Design the spur wheel that turns the tool drive's inner tube in a hollow robot wrist, 200 a year. The tube is 50.01 mm outside and 42 mm inside. The wheel sits between a bearing's inner ring behind and the shim on another in front, 25.5 mm apart, and may touch only these, which end at about 55 mm diameter. From the rear ring's face, the mating pinion covers 1.5 to 16.5 mm; it has 17 teeth of module 1.5, 48 mm from the tube's axis. Wheel and tube must turn as one, and the joint can be reached only through 16 mm side holes, 20 mm from the same face. Peak torque is 45 Nm, within ±270° of turn, in grease.

A 48 mm centre distance with a 17-tooth pinion of module 1.5 leaves 47 teeth for the wheel. At 45 Nm the tooth force is 45/0.03525 = 1.28 kN on a 14 mm face. I hob the teeth in 16MnCr5 and case-harden them, then grind the bore to 50.03 mm so the wheel slides closely onto the tube.

The tube's wall is only 4 mm, too thin for a deep key. Two 5 mm pins through a hub at 20 mm join wheel and tube instead. Each carries 45/0.05 = 900 N, or 46 MPa of shear.

The hub is 63 mm across, below the 66.75 mm root circle, so the hob runs out freely. Short 55 mm noses at both ends, 2 mm behind and 1 mm in front, press on ring and shim alone and keep the teeth and hub off the parts beside them.

CAD program (build123d, mm):

```python
"""Twist wheel. Its axis is z, which points to the front; the rear ring's face lies at z = -164."""

from math import acos, cos, degrees, pi, radians, sin, tan
from typing import NamedTuple
from build123d import *

class Bearing(NamedTuple):
    name: str
    bore: float
    outside: float
    width: float
    grams: float
    flange: float = 0
    kind: str = "ball"


def polar(radius, angle, centre=(0, 0)):
    return centre[0] + radius * cos(radians(angle)), centre[1] + radius * sin(radians(angle))


def up(z):
    return Pos(0, 0, z)


def facing(origin, z_dir, x_dir):
    return Location(Plane(origin, x_dir, z_dir))


HERE = Location()
RIGHT, LEFT = 1, -1
SIDE = {s: facing((0, 0, 0), (s, 0, 0), (0, s, 0)) for s in (RIGHT, LEFT)}
LEAD = 0.5  # lead-in chamfer
TIGHT = 0.01  # on the seats of turning bearing rings, k6
CLOSE = 0.02  # play on the ground pilots that centre a spur wheel
B6810 = Bearing("6810", 50, 65, 7, 52, kind="sealed ball")
SPUR_BACKLASH = 0.04  # of each spur gear of the wrist: the centres may close by 0.11, twice what their fits allow
ADAPTER_LEVELS = (-164, -120, -86, -76)
SPUR_MODULE = 1.5
SPUR_WIDTH = 14
SPUR_WHEELS = {4: (63, -112), 5: (63, -138), 6: (47, -162)}  # teeth, rear face
CROSS_PIN, CROSS_PINS = 5, {5: (-119, 87), 6: (-144, 63)}  # where they lie, and the wheel's hub
SHIM = 0.5
CUT = Mode.SUBTRACT


def disc(across, start, end, at=HERE, mode=Mode.ADD):
    """A cylinder along the z of one place, or of each in a list."""
    with Locations(*[place * up((start + end) / 2) for place in (at if isinstance(at, list) else [at])]):
        Cylinder(across / 2, abs(end - start), mode=mode)


def bore(across, start, end, at=HERE):
    disc(across, start, end, at, CUT)


def outline(corners):
    """A polygon of (x, y) or (x, y, radius)."""
    if sum(a[0] * b[1] - a[1] * b[0] for a, b in zip(corners, corners[1:] + corners[:1])) < 0:
        corners = corners[::-1]
    with BuildSketch() as sketch:
        Polygon(*[c[:2] for c in corners], align=None)
        for x, y, radius in (c for c in corners if len(c) > 2):
            fillet(sketch.vertices().sort_by_distance((x, y, 0))[0], radius)
    return sketch.face()


def spun(profile, at=HERE, mode=Mode.ADD):
    """Revolves a profile of (radius, z) or (radius, z, fillet)."""
    with BuildPart(mode=Mode.PRIVATE) as solid:
        revolve(Plane.XZ * outline(profile), Axis.Z)
    add(at * solid.part, mode=mode)


def stepped(start, outside, inside=(), at=HERE, lead=LEAD):
    """A turned body from steps of (diameter, up to z), with its outer edges chamfered."""
    def walk(steps):
        levels = [start] + [z for _, z in steps]
        return [(d / 2, z) for (d, _), pair in zip(steps, zip(levels, levels[1:])) for z in pair]

    points = [Vector(*p) for p in walk(outside) + walk(inside or [(0, outside[-1][1])])[::-1]]
    profile = []
    for before, corner, after in zip(points[-1:] + points, points, points[1:] + points[:1]):
        a, b = before - corner, after - corner
        size = min(lead, 0.4 * a.length, 0.4 * b.length)
        profile += [corner + a.normalized() * size, corner + b.normalized() * size] if corner.X and b.cross(a).Z > 0 and size > 0.15 else [corner]
    spun([(p.X, p.Y) for p in profile], at)


def tooth_half(module, teeth, radius, backlash):
    """Half the angle, in degrees, of a 20 degree involute tooth at a radius."""
    def involute(angle):
        return tan(angle) - angle

    pressure = radians(20)
    return degrees((pi / 2 - backlash / module) / teeth + involute(pressure) - involute(acos(min(1, module * teeth / 2 * cos(pressure) / radius))))


def spur_teeth(module, teeth, start, end, backlash=SPUR_BACKLASH):
    """Cuts the gaps into a blank; a tooth lies on +x."""
    pitch = module * teeth / 2
    root, beyond = pitch - 1.25 * module, pitch + 1.1 * module
    foot = max(root, pitch * cos(radians(20)))
    flank = [polar(r, tooth_half(module, teeth, r, backlash) - 180 / teeth) for r in (foot + (beyond - foot) * t for t in (0, 0.12, 0.35, 0.65, 1))]
    bottom = polar(root, tooth_half(module, teeth, root, backlash) - 180 / teeth)
    with BuildSketch(mode=Mode.PRIVATE) as gap:
        with BuildLine():
            Spline(*flank)
            Polyline(flank[-1], (beyond + 1, flank[-1][1]), (beyond + 1, 0))
            if foot > root:
                Line(bottom, flank[0])
            mirror(about=Plane.XZ)
            ThreePointArc(bottom, (root, 0), (bottom[0], -bottom[1]))
        make_face()
    cutter = Solid.extrude(up(start) * gap.face(), (0, 0, end - start))
    with PolarLocations(0, teeth, 180 / teeth):
        add(cutter, mode=CUT)


def tip_circle(module, teeth):
    return module * (teeth + 2)


def cross_pin_holes(axis):
    """Tight in wheel and tube alike."""
    bore(CROSS_PIN - 0.02, -50, 50, up(CROSS_PINS[axis][0]) * SIDE[RIGHT])


axis = 6
tube = B6810.bore
nose = 55
end = SPUR_WHEELS[5][1] - SHIM
heel = SPUR_WHEELS[6][1] - ADAPTER_LEVELS[0]

teeth, start = SPUR_WHEELS[axis]
steps = [(nose, start)] * bool(heel) + [(tip_circle(SPUR_MODULE, teeth), start + SPUR_WIDTH), (CROSS_PINS[axis][1], end - 1), (nose, end)]
with BuildPart() as wheel:
    stepped(start - heel, steps, [(tube + TIGHT + CLOSE, end)])
    spur_teeth(SPUR_MODULE, teeth, start, start + SPUR_WIDTH)
    cross_pin_holes(axis)

result = wheel.part
```
